Inside a robot's base the cable harness is held at one point. Beyond it the harness forms a loop that twists by 170° either way as the robot turns. The lines must neither slide nor chafe there.

- Holder: a steel band clamp, 15 mm wide, which closes to 40 mm inside. The harness pulls toward the loop.
- Lines, in mm from the clamp's axis, seen from the side away from the loop: 9 mm at (−4.7, 0) and (11, ±5); nine on a 19 mm circle round the first, every 40° from 0°, 5 mm each but 6 mm at 240°; 5 mm at (4.3, ±12.6); 3 mm at (−2, −14.6).
- Bare line ends are threaded through.
- Traces of oil and coolant; 300 a year.

A clamp alone would grip only the outer lines, so each of the fifteen gets its own hole in a rubber block. The block is 42 mm across. The clamp closes it to 40, and since rubber hardly changes volume, it moves inward onto the lines. The holes are made to the lines' diameters.

The shank is 18 mm long, 3 more than the band is wide. A collar of 45 × 3 mm sits on the side away from the loop, so the harness' pull draws it against the band's edge.

At least 4 mm of rubber lies outside the outermost holes. Nitrile suits the oil. The part is compression moulded collar up, with a pin for each line, as webs of about 1 mm can't be drilled cleanly in rubber.

The part in CadQuery (millimetres):

```python
"""Harness bush."""

import math
import cadquery as cq

ORIGIN = (0, 0)


def polar(radius, turn):
    return radius * math.cos(math.radians(turn)), radius * math.sin(math.radians(turn))


def ring(d, count, start=0):
    return [polar(d / 2, start + 360 * k / count) for k in range(count)]


LEAD_D = 5
BUNDLE_X, BUNDLE_SPOTS, BUNDLE_SIZES = -4.7, [ORIGIN, *ring(19, 9, 200)], (9, *[LEAD_D] * 7, 6, LEAD_D)  # the lines to the elbow: nine round the J3 motor's
TURRET_LINES = [((11, 5), 9), ((4.3, 12.6), 5), ((11, -5), 9), ((4.3, -12.6), 5)]  # beside them in the tube: power and encoder of J1 and J2
EARTH_D = 3
TURRET_EARTH_SLOT = (-2, 14.6)
HARNESS = [*[((BUNDLE_X + u, v), d) for (u, v), d in zip(BUNDLE_SPOTS, BUNDLE_SIZES)], *TURRET_LINES, (TURRET_EARTH_SLOT, EARTH_D)]  # (x, y) as seen from the loop; the bush is drawn from the other side, collar up, so its holes lie at (x, -y)
BUSH_D, BUSH_LENGTH, BUSH_COLLAR = 42, 18, (45, 3)


def make_harness_bush():  # its clamp squeezes it from 42 to 40, and it grips each line at the fixed end of J1's twist; the collar takes their pull
    bush = (
        cq.Workplane("XY")
        .circle(BUSH_D / 2)
        .extrude(-BUSH_LENGTH)
        .faces("<Z")
        .chamfer(1)
        .faces(">Z")
        .workplane(origin=(0, 0, 0))
        .circle(BUSH_COLLAR[0] / 2)
        .extrude(BUSH_COLLAR[1])
    )
    for (x, y), d in HARNESS:
        bush = bush.faces(">Z").workplane(origin=(0, 0, 0)).pushPoints([(x, -y)]).hole(d)
    return bush


result = make_harness_bush()
```
